The waist of our robot arm has a hard stop: a fixed steel tooth that a cast rib on the turning body runs into from either side. We need a cushion for each side of the tooth, 4,000 a year.

The tooth's flat side runs from 92 to 101 mm from the waist axis. The rib covers only the top 13 mm of its height. At the controller's limit the rib is still 3.1 mm from the bare steel at the tooth's inner end, and it must not touch the cushion there. It comes in tilted by about 9°, inner end first.

The motor can push with 157 N m, about 1.6 kN at the tooth. The steel may take that; the cushion is there to soften the touch. Expect grease and oil mist.

The pad covers the tooth's whole flat side, 9 mm, over the 13 mm of height that the rib can strike. It is 2 mm thick, which leaves 1.1 mm of air at the controller's limit.

A full push of 1.6 kN on 9 × 13 = 117 mm² is 14 MPa, far more than soft rubber can hold up. So the pad squashes and the steel behind it takes the load, as the brief allows. The tilted rib presses the inner end first, and that end will wear first.

NBR stands grease and oil. A plain rectangle with no holes can be cut from 2 mm sheet with a steel-rule die, many at a stroke, and its flat back takes contact adhesive.

The part in FreeCAD (millimetres):

```python
"""Stop pad, lying on its glued back: x is the distance from the waist axis, y runs along the tooth's height from the pad's middle, z away from the tooth."""

import FreeCAD as App
import Part
from FreeCAD import Vector

STOP_X = (92, 101)  # the tooth's flat side, measured from the waist axis
STOP_PAD = 2  # the cushion's thickness
DOG_H = 13  # how far down from the tooth's top the rib reaches

rubber = Part.makeBox(STOP_X[1] - STOP_X[0], DOG_H, STOP_PAD, Vector(STOP_X[0], -DOG_H / 2, 0))

result = rubber
Part.show(result)
```
